- Keeps a cable harness off the fast parts inside a robot's hollow roll joint. It turns with the forearm.
- Datum: the reducer's output face; positive toward the forearm.
- Fast parts: reducer input and belt pulley, 36 mm bore, from -74 to -8, at up to 3,000 rpm.
- Behind them: a fixed wall with a 60 mm hole, from -84 to -74 on one half of the hole and from -96 to -74 on the other. The harness comes from beyond it.
- Spindle that carries the tube: bore 34 from -1 to 48, with a recess 40 across from -4 to -1. The reducer's output closes off that recess at -5.
- The harness needs at least 20 mm.
- The cables twist and rub by up to 200° either way. Dry, no grease.
- 60 a year.

Cables rub inside this tube for years, so it is acetal: slippery, and soft on insulation. It is turned from bar against a centre.

The tube runs from -86 to 50, past the thin half of the fixed wall at one end and out of the spindle at the other. That alone does not keep cables off the pulley: the wall's 60 mm hole leaves a gap of 13.2 mm all round the tube, and a slack cable can slip through it into the fast parts. The wall is part of the elbow housing, so that piece's designer is asked for an aluminium ring, 60 mm outside, 36 mm inside and 8 thick, bonded into that hole from -84 to -76 before the reducer goes in. It leaves 1.2 mm round the tube and 2 mm to the fast parts. The robot must not run without it. Outside, the tube is 33.6 mm, which leaves 1.2 mm of air to the fast 36 mm bore. The inside is 24 mm, so the wall is 4.8 mm.

A 30 mm length at 34.05 mm presses into the spindle. Plastic creeps and a press fit in it can loosen, so a 39 mm collar, 3 thick, sits in the spindle's recess. Even loose, the tube can shift only 1 mm before the reducer's output stops it. Both mouths flare to 27 mm to spare the cables.

The model, in build123d:

```python
"""Guide tube. Keeps the harness off the wave generator and its pulley.

z runs toward the forearm; the reducer's output face, the brief's datum, lies at z = ROLL_X = 252.
"""

from typing import NamedTuple
from build123d import *

PRESS = 0.05


class Wave(NamedTuple):
    """Sealed strain wave unit with a crossed roller bearing; z = 0 is its output face."""
    od: float
    pcd: float
    body: float
    flange_at: float
    flange: float
    length: float
    output: float
    output_pcd: float
    pilot: float
    bore: float
    generator: float
    screws: int = 8
    case_screw: int = 4
    output_screw: int = 4


PILOT_DEPTH = 4
WAVE_32 = Wave(138, 124, 108, 16, 10, 52, 92, 62, 46, 36, 42, 12, 5, 6)
LID_X = 226
J4_PAD_X = 166
ROLL_X = LID_X + WAVE_32.flange + WAVE_32.flange_at
SPINDLE_END = 300


def figure(points, plane=Plane.XY, r=0):
    """A polygon, with round corners."""
    turn = sum(a[0] * b[1] - a[1] * b[0] for a, b in zip(points, points[1:] + points[:1]))
    with BuildSketch(plane) as sketch:
        Polygon(*(points if turn > 0 else points[::-1]), align=None)
        if r:
            fillet(sketch.vertices(), r)
    return sketch.sketch


def spin(profile, plane=Plane.XY, mode=Mode.ADD):
    """Revolves a section of (diameter, z) about the plane's normal."""
    section_plane = Plane(plane.origin, plane.x_dir, -plane.y_dir)
    revolve(figure([(d / 2, z) for d, z in profile], section_plane), Axis(plane.origin, plane.z_dir), mode=mode)


GUIDE_D, GUIDE_BORE, GUIDE_SEAT = 34, 24, 30
GUIDE_COLLAR, GUIDE_COLLAR_X = 39, (ROLL_X - PILOT_DEPTH, ROLL_X - 1)  # shut in between the spindle and the reducer's output
GUIDE_TUBE = [(GUIDE_BORE + 3, J4_PAD_X), (GUIDE_D - 0.4, J4_PAD_X), (GUIDE_D - 0.4, GUIDE_COLLAR_X[0]), *((GUIDE_COLLAR, x) for x in GUIDE_COLLAR_X), (GUIDE_D + PRESS, GUIDE_COLLAR_X[1]),
              (GUIDE_D + PRESS, GUIDE_COLLAR_X[1] + GUIDE_SEAT), (GUIDE_D - 0.4, GUIDE_COLLAR_X[1] + GUIDE_SEAT + 1), (GUIDE_D - 0.4, SPINDLE_END + 2),
              (GUIDE_BORE + 3, SPINDLE_END + 2), (GUIDE_BORE, SPINDLE_END - 2), (GUIDE_BORE, J4_PAD_X + 4)]
profile = GUIDE_TUBE

with BuildPart() as part:
    spin(profile)

result = part.part
```
